Two of these, bolted to a centrifuge's rear wall, carry its lid. All positions are from the hinge pin's axis and the middle of the hinge.

- Wall face: 13 mm in front of the pin; M5 threads at ±22 mm, 27 mm below.
- Pin: 6 mm. On it sits the lid's knuckle, 64 mm wide, with a 1.6 mm washer at each end; nuts outside squeeze the stack for friction.
- Stop: at 80° the knuckle's heels must meet a flat face 11 mm in front of the pin, 4 to 12 mm below it.
- Lid spring: the leg, 3.5 mm wire, points at the wall 26.1 mm left and 8 mm below, and presses down with about 280 N. The wall has a 6 mm hole there.
- Load on the stop: 9 N m per hinge, from a push on the open lid.
- 3,000 a year, for indoor use.

The stop face and the wall are 2 mm apart, so a 2 mm sheet lying on the wall provides the stop by its own thickness. I laser cut S235, bend two ears out of it and zinc plate it.

The ears are 67.2 mm apart inside, the knuckle plus its washers, and have 6.3 mm holes for the pin.

A push on the open lid tips the yoke backward about its lower edge. I therefore run it down to 75 mm below the pin, 48 mm under the screws. The 9 N m then pull with 9,000 / 48 = 188 N, or 94 N a screw. The ears narrow toward the bottom, where they carry little.

The spring's leg passes through a 4 mm hole whose bottom lies 9.75 mm below the pin, exactly under the wire. The wall's hole reaches lower, so the yoke takes the 280 N. Two 5.5 mm holes take the wall screws.

The part in build123d (millimetres):

```python
"""Hinge yoke."""

from build123d import *

SIDES = (-1, 1)
CLEAR = {3: 3.4, 4: 4.5, 5: 5.5, 6: 6.6}
BACK = 390
SHEET = 2
PIN_Y = 403
PIN_HOLE = 6.3
TAIL_W = 64
YOKE_DROP = 75
EAR_R = 8.5
WASHER_T = 1.6
YOKE_W = TAIL_W + 2 * (WASHER_T + SHEET)
HINGE_SCREWS = [(s * 22, -27) for s in SIDES]
COIL_R = 8
COIL_WIRE = 3.5
COIL_PITCH = 3.6
COIL_TURNS = 14.5


def bent(t, *points):
    """Section of a sheet t thick along points in its middle; the inside radius of each bend is t."""
    with BuildSketch() as section:
        with BuildLine():
            FilletPolyline(*points, radius=1.5 * t)
        trace(line_width=t)
    return section.sketch


x, web = (YOKE_W - SHEET) / 2, BACK - PIN_Y
with BuildPart() as yoke:
    with BuildSketch():
        add(bent(SHEET, (-x, 10), (-x, web + SHEET / 2), (x, web + SHEET / 2), (x, 10)))
    extrude(amount=YOKE_DROP, both=True)
    with BuildSketch(Plane.YZ) as side:
        Polygon((web, -YOKE_DROP), (1, -YOKE_DROP), (EAR_R, -25), (EAR_R, 7), (web + 8, 7), (web + 5, 3), (web, 3), align=None)
        fillet(side.vertices().filter_by_position(Axis.X, 0, 20), 4)
        Circle(PIN_HOLE / 2, mode=Mode.SUBTRACT)
    extrude(amount=YOKE_W, both=True, mode=Mode.INTERSECT)
    with BuildSketch(Plane.XZ):
        with Locations(*HINGE_SCREWS):
            Circle(CLEAR[5] / 2)
        with Locations((-COIL_TURNS * COIL_PITCH / 2, 2 - COIL_R - COIL_WIRE / 2)):  # the spring's leg bears on the bottom of this hole
            Circle(2)
    extrude(amount=-web, mode=Mode.SUBTRACT)

result = yoke.part
```
